We need a hub that carries a motor's rotor on the input of a hollow reducer. It turns at up to 4,000 rpm with 0.5 N m; 400 a year.

Measure heights from the end face of the reducer's input, upward.

- Input: 27 mm across for 6 mm below the face, with six M3 threads on a 20.5 circle, 4.5 deep.
- Rotor ring: bore 33, from −2 to 12, bonded on.
- Encoder ring: 41 outside, 36 inside, bonded with its underside at 13.5.
- A slow-turning neighbour runs through the middle: a tube 12.5 across, with a 17 mm collar from 12.7 upward and a 30 mm ring from 14.7.
- The windings around leave a bore of 45.6.

The air gap is 0.6 mm, so rotor and input must run true to each other. The reducer's own bearings support it all.

An air gap of 0.6 mm leaves little for run-out, so the bore that fits the input and the seat for the rotor are turned in one chucking. The material is 6061: light on the fast shaft, and non-magnetic next to the encoder.

The bore is 27.02 mm and reaches 3.5 down over the input. The rotor's seat is 32.97 and leaves a thin film for adhesive. At its top a 41 mm flange, 1.5 thick, stops the rotor and carries the encoder ring at its height.

A 4 mm web lies on the input's face. Three M3 × 8 screws go through it and 4 mm into the threads; three of the six places are enough for 0.5 N m. Their heads sit in a 27.5 pocket, which also clears the tube's collar. The web's 15 mm bore leaves 1.25 mm round the tube.

CAD program (build123d, mm):

```python
"""Rotor hub. Z = 0 lies 32.5 below the end face of the reducer's input."""

import math
from build123d import *

CLEAR = {2: 2.2, 2.5: 2.9, 3: 3.4, 4: 4.5, 5: 5.5, 6: 6.6, 8: 9}


def circle(diameter, count, start=0):
    return [(diameter / 2 * math.cos(a), diameter / 2 * math.sin(a)) for a in (math.radians(start + k * 360 / count) for k in range(count))]


SW_OUTZ = 19
SW_L = 52.5
SW_IND = 27
SW_IPCD = 20.5
SW_INZ = SW_L - SW_OUTZ - 1
SW_CLOCK = 22.5
STACK_L = 10
STACK_Z = 32.5
ROTOR_BORE = 33
ROTOR_L = 14
ROTOR_Z = STACK_Z - (ROTOR_L - STACK_L) / 2
HUB_Z, HUB_WEB, HUB_TOP, HUB_FLANGE, HUB_POCKET, HUB_BORE = 29, 4, 46, 41, 27.5, 15
HUB_SCREWS = circle(SW_IPCD, 3, SW_CLOCK)
DOWN = (Align.CENTER, Align.CENTER, Align.MAX)


def face_at(z, way=1):
    """A face at height z that looks up, or down with way -1."""
    return lambda x, y: Location((x, y, z), (0 if way > 0 else 180, 0, 0))


def drill(face, places, d, depth):
    with Locations(*[face(*p) for p in places]):
        Cylinder(d / 2, depth, align=DOWN, mode=Mode.SUBTRACT)


def profile(steps):
    """The (radius, z) corners of a turned section given as (diameter, z) or (diameter, z, chamfer)."""
    corners, out = [Vector(s[0] / 2, s[1]) for s in steps], []
    for k, (step, p) in enumerate(zip(steps, corners)):
        ends = [p + (corners[j % len(steps)] - p).normalized() * step[2] for j in (k - 1, k + 1)] if len(step) > 2 else [p]
        out += [(q.X, q.Y) for q in ends]
    return out


def section(steps):
    with BuildSketch(Plane.XZ) as half:
        Polygon(*profile(steps), align=None)
    return half.sketch


HUB = [(SW_IND + 0.02, HUB_Z, 0.4), (ROTOR_BORE - 0.03, HUB_Z, 0.5), (ROTOR_BORE - 0.03, ROTOR_Z + ROTOR_L), (HUB_FLANGE, ROTOR_Z + ROTOR_L), (HUB_FLANGE, HUB_TOP),
       (HUB_POCKET, HUB_TOP, 0.4), (HUB_POCKET, SW_INZ + HUB_WEB), (HUB_BORE, SW_INZ + HUB_WEB), (HUB_BORE, SW_INZ), (SW_IND + 0.02, SW_INZ)]

with BuildPart() as hub:
    revolve(section(HUB), Axis.Z)
    drill(face_at(SW_INZ + HUB_WEB), HUB_SCREWS, CLEAR[3], HUB_WEB)

result = hub.part
```
